A copper switch blade swings 40° on a copper support and passes 30 A to it through their touching faces. This part is the pivot. It must hold the two together for good, yet let the blade turn.

- Stack, from the support's far side: support 1.9 mm, blade 2.28 mm, then a wave spring washer of 7 mm bore and 10 mm outside.
- The washer gives the contact force: 40 N when pressed to 2 mm. That height must come out right without adjustment.
- Blade and support each have an eye 18 mm across; the holes in them follow this part.
- If a contact welds and the operator forces the handle, the blade pushes sideways on the pivot with about 400 N.
- Greased contact faces, dry indoor air.
- 9,000 a year.

The washer's height decides the contact force, so it cannot depend on how hard someone rivets. A shoulder sets it: 6.35 mm in diameter and 2.28 + 2 = 4.28 mm long, it stops against the support. Only the 4.5 mm tail beyond it is upset.

The shoulder passes the washer's 7 mm bore. The head is 11.1 mm across and covers the washer's 10 mm.

C10C steel is soft enough to head in two blows from 6.35 mm wire and to rivet afterwards. It is zinc plated. Current need not pass through it, because the blade lies directly on the support.

The tail is the weakest section. 400 N over 15.9 mm² is 25 MPa in shear.

The part in CadQuery (millimetres):

```python
"""Pivot rivet. Its shoulder sets the wave spring that presses the blade on its support."""

import cadquery as cq

WAVE_SPRING = 2
BAR_T = 1.9
BLADE_T = 2.28
PIVOT_RIVET_STEPS, PIVOT_RIVET_TAIL = [(6.35, BLADE_T + WAVE_SPRING), (11.112, 1.5)], (4.5, BAR_T)


def with_tail(steps, tail, riveted=True):
    """A pin's steps and where they begin: its tail, below z = 0, is upset to a head 1.5 d across, or still straight."""
    d, grip = tail
    below = [(1.5 * d, d / 4), tail] if riveted else [(d, grip + 1.5**2 * d / 4)]
    return below + steps, -sum(length for _, length in below)


def turned(steps, z=0):
    """A stepped pin that rises from z."""
    corners = [(0, z)]
    for d, length in steps:
        corners += [(d / 2, z), (d / 2, z + length)]
        z += length
    return cq.Workplane("XZ").polyline(corners + [(0, z)]).close().revolve(360, (0, 0), (0, 1))


riveted = True

result = turned(*with_tail(PIVOT_RIVET_STEPS, PIVOT_RIVET_TAIL, riveted))
```
